- One sheet of the ring that closes the magnetic circuit round a motor's twelve wound teeth. The stack is 60 mm high; 1,440,000 sheets a year.
- Teeth, from the shaft's axis: one every 30°, 6.2 mm wide, ends at radius 37.47. The ring drops over them, warmed to 150 °C, after the coils are on.
- Coil bobbins: flat outer faces 36.7 from the axis, 18.4 wide, square to each tooth.
- Aluminium housing: bore 82 mm (+0 / -0.035). The stack must stay tight through an 80 K rise.
- Housing pin: 3 mm, reaches in to radius 39.5, in line with one tooth; it clocks the stack.
- Field: up to 417 Hz; the ring carries half a tooth's flux each way.

At 417 Hz solid iron would overheat, so the ring is stacked from 0.5 mm M400-50A; 0.35 mm sheet would lose less but cost more. A compound die cuts seats and outline in one stroke, which keeps them true to each other.

- Outside 82.1 mm: at least 0.1 mm of shrink. Aluminium outgrows steel by 82 × 11e-6 × 80 = 0.07 mm, so the grip stays.
- Inside, twelve flats at 36.85 clear the bobbins by 0.15.
- Each tooth has a seat 6.24 wide with its floor at 37.45. The 0.02 of press closes the joint that the flux crosses. At 150 °C the ring grows enough to drop on freely.
- Between teeth the ring is 3.0 mm thick at its thinnest, close to half a tooth (3.1). Coves of 4 mm round those corners.
- The pin's notch is 3.2 wide and reaches radius 39.3. It lies behind a tooth, where the flux parts to both sides.

CAD program (CadQuery, mm):

```python
"""Stator yoke lamination. The notches of all sheets line up as a keyway, which runs onto the housing's pin."""

import math
import cadquery as cq

STATOR_BORE = 82
SHEET = 0.5
TEETH = 12
STATOR_SHRINK, TOOTH_PRESS = 0.1, 0.02
TOOTH_W = 6.2
YOKE_R = 36.85
YOKE_COVE = 4
TOOTH_R = 37.45
PIN_NOTCH_W = 3.2
PIN_NOTCH_R = 39.3
PUNCH_R = 0.25

yoke = (
    cq.Workplane("XY")
    .polygon(TEETH, 2 * YOKE_R / math.cos(math.pi / TEETH))
    .extrude(SHEET)
    .edges("|Z")
    .fillet(YOKE_COVE)
    .rotate((0, 0, 0), (0, 0, 1), 180 / TEETH)
)

pin_notch = (
    cq.Workplane("XY")
    .center(-PIN_NOTCH_R - PIN_NOTCH_W, 0)
    .rect(2 * PIN_NOTCH_W, PIN_NOTCH_W)
    .extrude(SHEET)
    .edges("|Z")
    .fillet(PUNCH_R)
)

lamination = (
    cq.Workplane("XY")
    .circle((STATOR_BORE + STATOR_SHRINK) / 2)
    .extrude(SHEET)
    .cut(yoke)
    .polarArray(0.75 * TOOTH_R, 0, 360, TEETH)
    .rect(TOOTH_R / 2, TOOTH_W + 2 * TOOTH_PRESS)
    .cutThruAll()
    .cut(pin_notch)
)

result = lamination
```
